Two cords, side by side, lift one end of a padded plate inside a fruit bin. They need something to wind on. It sits on a 12 mm aluminium shaft that is cross-drilled for a 3 x 20 spring pin, 19 mm from the middle between the two cords.

The cords are 2 mm thick and each must wind in 500 mm. Please keep them in a single layer, because the plate has to stay level. The shaft's motor gives 1 N m, 2 at its peak, and normally two of your parts share that. With 1 N m on the shaft, all the cords together must lift 60 N. The tray's floor is 39.5 mm above the shaft's axis. Each cord's end must be held without a screw that could chafe it. Damp, with leaves and juice about. Forty a year.

The lift sets the diameter. On a 30 mm core a 2 mm cord winds at 16 mm radius, and 1 N m / 0.016 m gives 62 N. One turn takes up 100 mm, so 500 mm is five turns. Two cords then fill 20 mm, and the 24 mm between the flanges holds both in one layer.

The flanges are 40 across and 2 thick, well clear of the tray's floor. Beside the core, a 3 mm hole through each flange lets a cord's end pass out and be knotted behind it, where nothing rubs.

A 20 mm hub reaches out on one side for the spring pin, which is as long as the hub is wide. Even if one spool took the whole 2 N m, the pin would press on the hub's walls with about 11 MPa. PA12 bears that and doesn't mind the damp. Powder printing forms the cross holes and both flanges in one piece, with no tool.

CAD program (CadQuery, mm):

```python
"""Cord spool."""

import cadquery as cq

SIDES = (-1, 1)  # the two flanges, along z
CORD_D = 2
SPOOL_D = 30
SPOOL_W = 24
SPOOL_PIN_Z = 19
WINCH_D = 12

hole, core, flange, half, end = WINCH_D / 2 + 0.1, SPOOL_D / 2, SPOOL_D / 2 + 5, SPOOL_W / 2, SPOOL_PIN_Z + 5
spool = (
    cq.Workplane("XZ")
    .polyline([(hole, -half - 2), (flange, -half - 2), (flange, -half), (core, -half), (core, half), (flange, half), (flange, half + 2), (10, half + 2), (10, end), (hole, end)])
    .close()
    .revolve(360, (0, 0, 0), (0, 1, 0))
)
spool = spool.cut(cq.Workplane("YZ", origin=(-core, 0, SPOOL_PIN_Z)).circle(3 / 2).extrude(SPOOL_D))
for s in SIDES:
    # a cord's end is knotted behind each flange
    spool = spool.cut(
        cq.Workplane("XY", origin=(0, core, s * (half - CORD_D)))
        .circle((CORD_D + 1) / 2)
        .extrude(s * 3 * CORD_D)
    )

result = spool
```
